In the third stage of a servo's gear train, a wheel takes 61 N at its teeth at stall and passes 0.37 N m to the pinion it sits on. The driver has 11 teeth of module 0.3 with a profile shift of +0.5, and its axis is 8.25 mm away; the wheel's own pinion has nine teeth of module 0.4, also shifted +0.5, turned down to 4.0 mm where it enters the wheel. There are 2.1 mm of height between the case below and the next wheel above, and a 6.4 mm hub stands 10.2 mm from the axis. It runs in grease, and 5,000 are made a year.

From the centre distance, 2 × 8.25 / 0.3 − 11 = 44 teeth. The driver's +0.5 shift needs −0.5 here, which brings the tips to 13.5 mm and leaves 0.25 mm to the neighbouring hub.

A face of 1.6 mm fits the height with room on both sides. Force over face times module is 61 / (1.6 × 0.3) = 127 MPa, about three times that at the root, so I choose 16MnCr5, hobbed and case-hardened.

The hole is a broached star that copies the pinion's teeth. It is 0.01 mm tight on their tips, which centres the wheel, and just free on their flanks, which carry the torque. A countersink on one face leads the pinion in and leaves the nine keys about 1.4 mm long. At 0.3 mm high they share about 200 N, or 53 MPa. They end at 3.4 mm diameter, clear of the pinion's root fillets.

The model, in build123d:

```python
"""Wheel 3."""

import math
from build123d import *

SHIFT = 0.5
TIP_SHIFT = 0.35
BACKLASH = 0.012
PRESSURE_ANGLE = 20
WHEEL_2 = (0.3, 44, -SHIFT)
WHEEL_3 = WHEEL_2
PINION_3 = (0.4, 9, SHIFT)
WHEEL_3_FACE = 1.6
STUB_ADDENDUM, KEY_DEDENDUM, STUB_PRESS, STUB_PLAY = 0.5, 0.25, 0.01, 0.01  # the first two in modules
PIN_D = 1.5
LEAD_IN = 0.1


def polar(radius, angle, centre=(0, 0)):
    return centre[0] + radius * math.cos(math.radians(angle)), centre[1] + radius * math.sin(math.radians(angle))


def bearing_of(a, b):
    return math.degrees(math.atan2(b[1] - a[1], b[0] - a[0]))


def tip_d(gear):
    module, teeth, shift = gear
    return module * (teeth + 2 + 2 * min(shift, TIP_SHIFT))


def stub_d(pinion):
    return pinion[0] * (pinion[1] + 2 * STUB_ADDENDUM)


def key_d(pinion):
    return pinion[0] * (pinion[1] - 2 * KEY_DEDENDUM)


def tooth_outline(gear, outside=None, inside=None, thinner=BACKLASH):
    """Involute spur teeth, one of them on +x; outside and inside are other diameters for their tips and roots."""
    module, teeth, shift = gear
    alpha, pitch_r = math.radians(PRESSURE_ANGLE), module * teeth / 2
    base_r, root_r, tip_r = pitch_r * math.cos(alpha), (inside or module * (teeth + 2 * shift - 2.5)) / 2, (outside or tip_d(gear)) / 2
    thickness = module * (math.pi / 2 + 2 * shift * math.tan(alpha)) - thinner

    def flank(r, side):
        roll = math.acos(min(base_r / r, 1))
        return polar(r, side * math.degrees(thickness / (2 * pitch_r) + math.tan(alpha) - alpha - math.tan(roll) + roll))

    start_r, step = max(base_r, root_r), 360 / teeth
    with BuildLine() as tooth:
        for side in (-1, 1):
            ThreePointArc(*(flank(r, side) for r in (start_r, (start_r + tip_r) / 2, tip_r)))
            if start_r > root_r:
                Line(flank(root_r, side), flank(start_r, side))
        ThreePointArc(flank(tip_r, -1), (tip_r, 0), flank(tip_r, 1))
        ThreePointArc(flank(root_r, 1), polar(root_r, step / 2), polar(root_r, step + bearing_of((0, 0), flank(root_r, -1))))
    with BuildSketch() as outline:
        make_face([edge.rotate(Axis.Z, k * step) for k in range(teeth) for edge in tooth.edges()])
    return outline.sketch


def star_outline(pinion):
    """The broached hole of a wheel: lightly tight on the tips of the pinion's stubs, just free on their flanks, which carry the torque."""
    return tooth_outline(pinion, stub_d(pinion) - STUB_PRESS, key_d(pinion), BACKLASH - STUB_PLAY)


gear = WHEEL_3
face = WHEEL_3_FACE
pinion = PINION_3

with BuildPart() as wheel:
    extrude(tooth_outline(gear), face, dir=(0, 0, 1))
    extrude(star_outline(pinion), face, dir=(0, 0, 1), mode=Mode.SUBTRACT)
    with Locations((0, 0, face)):
        CounterSinkHole(PIN_D / 2, (stub_d(pinion) + LEAD_IN) / 2, face, 90)

result = wheel.part
```
